This is the black nose of a toy dog for children from three up, and the first thing they will pull at.

- It sits in an oval pocket in the face, 15.9 x 23.4 mm, with a flat floor about 3 mm under the face's skin in the middle. The muzzle curves away, so the pocket runs out about 10 mm to either side of its middle; at the oval's two ends the skin lies about 1.1 mm behind the floor's plane.
- The floor is 2.3 mm thick and has a hole in its middle for a 2.3 mm screw. The line stocks that screw 7 mm long.
- It should stand a few millimetres proud, rounded, with no edge to catch.
- It must hold against 70 N straight out, and must not turn.
- Quantity: 100,000 a year.

A 70 N pull rules out glue alone, so a screw from behind holds it. Through the 2.3 mm floor, the 7 mm screw enters by 4.7 mm, two diameters. Spread over that thread, 70 N is 70 / (3.14 x 2.3 x 4.7) = 2.1 MPa, little for ABS.

The nose is a 15 x 23 mm oval dome, 6.5 mm high, so it stands about 3 mm out of the face. Its shape fills the pocket, which keeps it from turning on its single screw.

A solid dome would sink as it cools. I hollow it to a 1.5 mm wall and leave a 5 mm boss in the middle. The pilot is 5.3 mm deep, so the screw's tip has 0.6 mm to spare and 1.2 mm of plastic covers it. The mould parts along the rim's lower edge, which the pocket hides except at the two ends.

The muzzle falls away under those ends. With a flat base 23 mm long, each end would overhang the face with a gap of about 1.1 mm under its rim, an edge that a child's nail can catch. So I carry the rim down there by up to 1 mm and shape its underside to the face's skin. It stops 0.1 to 0.2 mm short, too thin a slit for a nail, so that the nose still bears on the pocket's floor. The sides of these two feet are straight, for so low a face draws without draft.

The muzzle falls away faster toward the nose's top, and the feet follow it, so the nose fits only one way up. A dimple in the boss's end marks the top for the line.

The model, in build123d:

```python
"""Nose."""

import math
from build123d import *

CORE_DRAFT = 0.7
PIN_DRAFT = 0.55
PLAY = 0.1
FAR = 70
SMALL_SCREW = (2.3, 1.8, 2.6, 4.9, 5.0)
NOSE = (15, 23, 6.5)
FACE = (18, 17.5, (3, 0, -32))  # a torus that lies 0.1 to 0.2 over the face's skin under the nose's two ends; the nose's top is toward -X


def tan(degrees):
    return math.tan(math.radians(degrees))


def peg(at, z0, z1, d, draft=0.0):
    """A round post, d across at z0, that widens by the draft toward z1."""
    base, high = Plane((*at[:2], z0), x_dir=(1, 0, 0), z_dir=(0, 0, z1 - z0)), abs(z1 - z0)
    return Solid.make_cone(d / 2, d / 2 + high * tan(draft), high, base) if draft else Solid.make_cylinder(d / 2, high, base)


def pilot(at, mouth, floor, screw=SMALL_SCREW):
    return peg(at, mouth, floor, screw[1] + PLAY, -PIN_DRAFT)


def nose_body(depth):
    a, b, high = (NOSE[0] / 2 - depth, NOSE[1] / 2 - depth, NOSE[2] - depth)
    sections = [Wire([Edge.make_ellipse(a * f, b * f, Plane((0, 0, high * h)))]) for f, h in ((1, 0), (0.95, 0.3), (0.82, 0.58), (0.6, 0.81), (0.35, 0.94), (0.1, 1))]
    return Solid.make_loft(sections)


with BuildPart() as nose:
    # two feet, which carry the rim's ends down to the face's skin
    add(Solid.extrude(nose_body(0).faces().sort_by(Axis.Z)[0], (0, 0, -2)))
    add(Solid.make_torus(FACE[0], FACE[1], Plane(FACE[2], x_dir=(1, 0, 0), z_dir=(0, 1, 0))), mode=Mode.SUBTRACT)
    add(nose_body(0))
    add(nose_body(1.5) - peg((0, 0), -1, FAR, SMALL_SCREW[4], CORE_DRAFT), mode=Mode.SUBTRACT)
    add(pilot((0, 0), -1, NOSE[2] - 1.2), mode=Mode.SUBTRACT)
    add(peg((-1.8, 0), -1, 0.3, 0.8, -PIN_DRAFT), mode=Mode.SUBTRACT)  # the dimple that marks the top

result = nose.part
```
